The right half of a companion robot's body skin, joined to the left half on the middle plane; 50 a year. It takes household knocks but does not carry the head. Heights are from the floor; fore and aft count from the wheel axle, which is 140 mm high.

- Lower edge at 35 mm. Top edge at 570 mm, meeting a round neck of 67 mm radius centred 96 mm behind the axle.
- Wheel opening: 184 mm radius round the axle, its edge 162 mm from the middle, open downward. It takes a bonded ring and, on that, the wheel's cover; both end below at 110 mm.
- Front panel opening: 54 mm from the middle, widening below 250 mm to 82 mm at the foot; top at 359 mm.
- On the middle plane, shared with the left half: a loudspeaker at 405 mm, a 22 mm lens ring at 501 mm, and at the back a 104 × 76 mm switch tray at 292 mm.
- A rear distance sensor 62 mm out and 95 mm high, needing a 20 mm hole.
- No costly moulds.

At 50 a year a large skin has to come off a cheap tool, so it is vacuum-formed from ABS, with a 3 mm wall, and then trimmed by router. Splitting the body on the middle plane makes each half a draw of about 180 mm, and the front and rear walls lean up to 3 degrees to release from the tool.

The section blends from a nearly rectangular skirt to the round neck. At the wheel it swells out to meet the 184 mm circle, so the opening's round edge lies in one flat plane, 162 mm out, where a ring can seat.

All openings are trimmed after forming. Sound passes through 3 mm holes: one in the middle, a ring of nine and a ring of thirteen. Those on the seam are cut half in each shell, like the lens hole and the tray's opening. The seam edge stops 0.08 mm short of the middle plane, which leaves 0.16 mm between the halves, and the top edge stops 0.08 mm short of the neck. That does not cover the scatter of a router's trim on a large formed skin, which is a few tenths of a millimetre: halves that touch too soon are dressed until they close without forcing, and open places are filled before painting.

The model, in CadQuery:

```python
"""Right shell."""

import math
import cadquery as cq

WALL = 3  # formed ABS
SEAM = 0.08  # the trimmed edges stop so far short of the middle plane and of the neck
AXLE_Z = 140
SKIRT_Z, FENDER_Z = 35, 110  # lower edges of body and wheel covers
ARCH_Y = 196  # half the wheel arch, at the skirt's edge
DRUM_X, DRUM_R, DRUM_BLEND, DRUM_FLAT = 162, 184, 26, 18  # the body swells out to this circle at each wheel
NECK_Y, NECK_R = 96, 67
COLLAR_LOW = 570
BODY = (
    (10, -276, 262, 143, 0, 8, 5),
    (130, -250, 256, 148, 0, 8, 5),
    (190, -235, 246, 148, 0, 6.5, 4.5),
    (235, -217, 232, 146, 0, 5, 3.6),
    (270, -194, 218, 145, 0, 4, 2.9),
    (305, -162, 202, 142, 0, 3.2, 2.2),
    (345, -119, 188, 128, 12, 2.6, 2),
    (385, -73, 179, 111, 34, 2.35, 2),
    (425, -35, 173, 93, 60, 2.2, 2.05),
    (465, -9, 169, 79, 79, 2.1, 2.05),
    (505, 10, 166, 72, 89, 2.05, 2.05),
    (540, 22, 164, 68, 94, 2.05, 2.05),
    (COLLAR_LOW, NECK_Y - NECK_R, NECK_Y + NECK_R, NECK_R, NECK_Y, 2.05, 2.05),
    (600, 32, 162, 66, NECK_Y, 2.05, 2.05),
)
FACE_TILT = 27  # panel opening, sound holes and lens look this far up
OPENING_TOP, OPENING_HALF, OPENING_KNEE, OPENING_FOOT = 359, 54, 250, 82  # the opening widens below the knee
SOUND_Z, SOUND_HOLE, SOUND_RINGS = 405, 3, ((0, 1), (19, 9), (37, 13))  # radius, holes
LENS_Z = 501
LENS_D = 22
SERVICE_Z = 292
SERVICE_TILT = 20
SERVICE_SIZE = (104, 76, 8)
BASE_Z, BASE_T = 70, 5
BASE_TOP = BASE_Z + BASE_T
REAR_STATION, RANGER_DROP, RANGER_HOLE_D = (62, 246, 170), 20, 20


def row_at(rows, z):
    """The section at height z, on smooth curves through the rows."""
    k = min(max(sum(r[0] <= z for r in rows) - 1, 0), len(rows) - 2)
    before, a, b, after = rows[max(k - 1, 0)], rows[k], rows[k + 1], rows[min(k + 2, len(rows) - 1)]
    step = b[0] - a[0]
    t = (z - a[0]) / step
    sizes = []
    for i in range(1, 7):
        leave, arrive = step * (b[i] - before[i]) / (b[0] - before[0]), step * (after[i] - a[i]) / (after[0] - a[0])
        sizes.append((1 - t) ** 2 * ((1 + 2 * t) * a[i] + t * leave) + t**2 * ((3 - 2 * t) * b[i] + (t - 1) * arrive))
    return sizes


def skin_point(z, angle):
    """The point of the outside at height z, angle degrees round from the front."""
    front, rear, half, widest, full_front, full_rear = row_at(BODY, z)
    s, c = math.sin(math.radians(angle)), math.cos(math.radians(angle))
    n, depth = (full_front, widest - front) if c > 0 else (full_rear, rear - widest)
    reach = (abs(s) ** n + abs(c) ** n) ** (-1 / n)
    x, y = half * s * reach, widest - depth * c * reach
    y += x * c * reach * math.tan(math.radians(min(n - 0.8, 3)))  # draft toward the side, most on the flattest walls
    away = 2 * math.tanh((math.hypot(y, z - AXLE_Z) - DRUM_R) / DRUM_BLEND + 0.55) - 1  # 0 on the drum's circle, 1 far outside it
    if away > 0:
        x *= DRUM_X / (abs(x) + (DRUM_X - abs(x)) * away)
    else:  # inside the circle it runs out to a flat, which is cut away
        x = DRUM_X + DRUM_FLAT * math.tanh(away * (x - DRUM_X) * DRUM_X / x / DRUM_FLAT)
    return cq.Vector(x, y, z)


def skin_normal(z, angle):
    level = skin_point(z, angle + 0.5) - skin_point(z, angle - 0.5)
    return level.cross(skin_point(z + 1, angle) - skin_point(z - 1, angle)).normalized()


def skin_section(z, under=0):
    """The level outline of the left half that lies so far under the skin, reaching a little past the middle."""
    points = []
    for angle in range(-6, 187, 2):
        source = z
        for _ in range(3):
            source = z + under * skin_normal(source, angle).z
        p = skin_point(source, angle) - skin_normal(source, angle) * under
        points.append(cq.Vector(p.x, p.y, z))
    curve = cq.Edge.makeSpline(points, parameters=list(range(len(points))))
    return cq.Wire.assembleEdges([curve, cq.Edge.makeLine(points[-1], points[0])])


def skin(low, high, under=0):
    """The solid inside the skin, lofted through sections about 8 apart."""
    count = max(round((high - low) / 8), 2)
    return cq.Solid.makeLoft([skin_section(low + (high - low) * k / count, under) for k in range(count + 1)])


def layer(low, high, from_x=-400):
    """All that lies between two heights."""
    return cq.Workplane(origin=(from_x, -400, low)).box(800, 800, high - low, centered=False)


def front_point(x, z):
    """The point of the body's front at x and z."""
    low, high = 0, 60
    while high - low > 0.001:
        middle = (low + high) / 2
        low, high = (middle, high) if skin_point(z, middle).x < x else (low, middle)
    return skin_point(z, low)


def face_plane(z, tilt=FACE_TILT):
    up = math.radians(tilt)
    return cq.Plane(skin_point(z, 0), (1, 0, 0), (0, -math.cos(up), math.sin(up)))


FACE = face_plane(SKIRT_Z)
SOUND = face_plane(SOUND_Z)
LENS = face_plane(LENS_Z)
SERVICE = cq.Plane(
    skin_point(SERVICE_Z, 180),
    (-1, 0, 0),
    (0, math.cos(math.radians(SERVICE_TILT)), math.sin(math.radians(SERVICE_TILT))),
)
EYE_X, EYE_Y, EYE_HEADING = REAR_STATION
REAR_EYE = cq.Plane(
    (EYE_X, EYE_Y, BASE_TOP + RANGER_DROP),
    (0, 0, 1),
    (math.sin(math.radians(EYE_HEADING)), -math.cos(math.radians(EYE_HEADING)), 0),
)
SOUND_HOLES = [(r * math.sin(k * math.tau / n), r * math.cos(k * math.tau / n)) for r, n in SOUND_RINGS for k in range(n)]


def opening_edge(z):
    """The panel opening's edge at height z, as seen from FACE: across, along and out."""
    spread = (max(OPENING_KNEE - z, 0) / (OPENING_KNEE - SKIRT_Z)) ** 2
    return FACE.toLocalCoords(front_point(OPENING_HALF + (OPENING_FOOT - OPENING_HALF) * spread, z))


OPENING = [opening_edge(z) for z in range(SKIRT_Z - 20, OPENING_TOP, 22)]
OPENING_END = opening_edge(OPENING_TOP).y


def opening_prism():
    """The panel opening, drawn on FACE with its upper corners rounded."""
    corner = 3
    across, along = OPENING_HALF - corner, OPENING_END - corner  # centre of the rounding
    diagonal = corner * math.sqrt(0.5)
    right = [(p.x, p.y) for p in OPENING] + [(OPENING_HALF, along)]
    left = [(-x, y) for x, y in reversed(right)]
    return (
        cq.Workplane(FACE)
        .workplane(offset=-40)
        .spline(right)
        .threePointArc((across + diagonal, along + diagonal), (across, OPENING_END))
        .lineTo(-across, OPENING_END)
        .threePointArc((-across - diagonal, along + diagonal), left[0])
        .spline(left[1:], includeCurrent=True)
        .close()
        .extrude(120)
    )


def arch_prism():
    """The body's side opening: the drum's circle, open downward below the cover."""
    drop = AXLE_Z - FENDER_Z
    chord = math.sqrt(DRUM_R**2 - drop**2)
    return (
        cq.Workplane("YZ", origin=(0, 0, AXLE_Z))
        .moveTo(chord, -drop)
        .threePointArc((0, DRUM_R), (-chord, -drop))
        .lineTo(-ARCH_Y, SKIRT_Z - AXLE_Z - 10)
        .lineTo(ARCH_Y, SKIRT_Z - AXLE_Z - 10)
        .close()
        .extrude(200)
    )


def make_left_shell():
    low, high = SKIRT_Z - 20, COLLAR_LOW + 20
    sound = (
        cq.Workplane(SOUND)
        .workplane(offset=-30)
        .pushPoints([p for p in SOUND_HOLES if p[0] >= 0])
        .circle(SOUND_HOLE / 2)
        .extrude(60)
    )
    lens = cq.Workplane(LENS).workplane(offset=-30).circle(LENS_D / 2).extrude(60)
    width, height, corner = SERVICE_SIZE
    service_outline = cq.Sketch().rect(width, height).vertices().fillet(corner).reset()
    service = cq.Workplane(SERVICE).workplane(offset=-30).placeSketch(service_outline).extrude(60)
    eye = cq.Workplane(REAR_EYE).workplane(offset=-30).circle(RANGER_HOLE_D / 2).extrude(60)
    return (
        cq.Workplane(obj=skin(low, high))
        .intersect(layer(SKIRT_Z, COLLAR_LOW - SEAM, SEAM))
        .cut(cq.Workplane(obj=skin(low, high, WALL)))
        .cut(arch_prism())
        .cut(opening_prism())
        .cut(sound)
        .cut(lens)
        .cut(service)
        .cut(eye)
    )


result = make_left_shell().mirror("YZ")
```
